In a bench burette, titrant is pushed from a squeeze bottle up and over into the top of the glass, and the surplus is sucked back the same way. This piece is that path. Datum: the bottle's axis, x = 0, and the bench, z = 0.

- Glass end: an upright olive at x = −43.5, tip at z = 626, crest 6.6 across at z = 620. A glass bead below it has its top at z = 609. Pushed on and pulled off by hand.
- Cap: an upright bore of 8.4 to 8.6 at x = 0, from z = 247 to 256, with a 7.7 lip that seals on an 8 mm outside. The cap turns about the piece.
- Bottle floor: z = 11.2 on the axis, falling to 6.2 at two sides; as little titrant as possible should stay behind.
- Nothing above z = 700.
- 0.1 bar; dilute acids and alkalis; 5 to 40 °C.
- 5,000 a year.

LDPE tubing, 8 × 1 mm, suits the titrants, grips an olive without a clip and can be bent warm. Its 6 mm bore is stretched by the 6.6 mm crest, over 16 mm of overlap.

The two uprights are 43.5 mm apart. A plain half circle between them would need a radius of 21.75 mm. I bend the arch to 14 mm instead, which keeps the top at 650 mm, nearly 8 mm lower. The 15.5 mm still missing is made up by leaning the long leg 3 degrees over 295 mm. A gentle knee of 60 mm radius then turns it upright at about z = 335. From there it is straight, so the cap's lip always meets a round, upright tube.

The lower end stops at z = 14. That is 2.8 mm above the bottle's floor on the axis, close without blocking the mouth. Some 30 mL at the lower sides stays behind.

The part in OpenSCAD (millimetres):

```openscad
// Filling tube.

$fn = 96;

HEIGHT = 650;
VALVE_X = -43.5;
TUBE_D = 8;
TUBE_BORE = 6;
TUBE_START_Z = 610;
ARCH_R = 14;
LEAN = 3;
LEAN_R = 60;
DIP_Z = 14;

eps = 0.01;
ARCH_STEPS = 60;
KNEE_STEPS = 4;

// The filling tube's straights: up from the olive, leaning over to the cap, and down into the bottle.
arch_z = HEIGHT - TUBE_D / 2 - ARCH_R;
leaning = (-VALVE_X - ARCH_R * (1 + cos(LEAN)) - LEAN_R * (1 - cos(LEAN))) / sin(LEAN);
knee_z = arch_z + (ARCH_R - LEAN_R) * sin(LEAN) - leaning * cos(LEAN);

// Stations [x, z, heading] of a clockwise bend about [x, z].
function bend(x, z, r, from, to, steps) = [
    for (i = [0 : steps])
        let (a = from + (to - from) * i / steps)
        [x - r * sin(a), z + r * cos(a), a]
];

// Round rod along the tube's centre line, its two ends lengthened by over.
module rod(d, over = 0) {
    path = concat(
        [[VALVE_X, TUBE_START_Z - over, 90]],
        bend(VALVE_X + ARCH_R, arch_z, ARCH_R, 90, LEAN - 90, ARCH_STEPS),
        bend(-LEAN_R, knee_z, LEAN_R, LEAN - 90, -90, KNEE_STEPS),
        [[0, DIP_Z - over, -90]]
    );
    n = $fn;
    last = len(path) - 1;

    polyhedron(
        points = [
            for (p = path, j = [0 : n - 1])
                let (u = d / 2 * cos(360 * j / n), v = d / 2 * sin(360 * j / n))
                [p[0] + u * sin(p[2]), v, p[1] - u * cos(p[2])]
        ],
        faces = concat(
            [[for (j = [0 : n - 1]) j]],
            [
                for (i = [0 : last - 1], j = [0 : n - 1])
                    let (k = (j + 1) % n)
                    [i * n + j, (i + 1) * n + j, (i + 1) * n + k, i * n + k]
            ],
            [[for (j = [n - 1 : -1 : 0]) last * n + j]]
        ),
        convexity = 4
    );
}

module tube() {
    difference() {
        rod(TUBE_D);
        rod(TUBE_BORE, eps);
    }
}

tube();
```
